Two bars in our overlock head slide to and fro at 100 Hz, with strokes of 27 and 34 mm. Each needs a guide in the iron bed, the same piece for both: 2,400 a year.

The bar is 42CrMo4 steel, quenched and tempered to 32 HRC and ground to 7.97 mm. The bed's bore is 12.00 mm. A rod seal sits in the same bore, and the guide starts 0.2 mm behind it. From there, 28 mm is free before a swinging fork comes past. The iron round the bore ends sooner: after 19 mm on the lower bar and 24 mm on the upper. Inside the machine oil is splashed about; outside the seal it is dry and full of lint. The bar carries a thread-handling hook on its outer end, so sideways play there spoils the stitch.

Play at the hook depends on clearance and guided length, so the guide takes nearly all the room: 27 of the 28 mm, more than three times the bar's diameter. The finished bore measures 8.00 mm, which leaves 0.03 mm of play on the diameter for an oil film.

Pressing in alone doesn't give that bore. The inner end stands out of the iron, by 8 mm on the lower bar and 3 mm on the upper, and isn't squeezed; the rest closes by some 0.03 mm. Reamed larger to allow for this, the free end would have twice the play. So the bore is only drilled before pressing, to 7.8 mm, and is reamed to 8.00 mm in the bed, before the seal goes in. That leaves the reamer some 0.2 mm to cut over the whole length; in a bore already reamed to 8.00 mm it would find only 0.03 mm, too little for a clean cut.

Phosphor bronze with splashed oil runs best on a hardened bar, of 50 HRC or more. At 32 HRC ours is softer, and may wear as well as the guide. So we ask the bar's designer to have it nitrided, 0.3 mm deep, before its last, light grinding to 7.97 mm, which gives this steel a skin of more than 50 HRC. The upper bar reaches 17 mm × 628/s = 10.7 m/s, so wear of both and heat at full speed still have to be tested.

The outside is 12.05 mm and presses into the 12.00 bore. The last millimetre tapers by 0.3 mm on the radius to lead it in. The wall is 2 mm. Drilling and turning happen in one chucking, so bore and outside are concentric, and the reamer follows the drilled bore.

The model below shows only the guide, with its finished bore.

The part in OpenSCAD (millimetres):

```openscad
// Looper bushing.

$fn = 96;

BAR_D = 8;
BAR_BUSH_L = 27;

eps = 0.01;

// bore as reamed in the bed, drilled 0.2 mm smaller before pressing; outside as turned, 0.05 mm over the bed's bore
module make_bushing(bore, outside, length) {
    r = outside / 2 + 0.025;
    difference() {
        rotate_extrude()
            polygon([[0, 0], [r, 0], [r, length - 1], [r - 0.3, length], [0, length]]);
        translate([0, 0, -eps])
            cylinder(d = bore, h = length + 2 * eps);
    }
}

make_bushing(BAR_D, 12, BAR_BUSH_L);
```
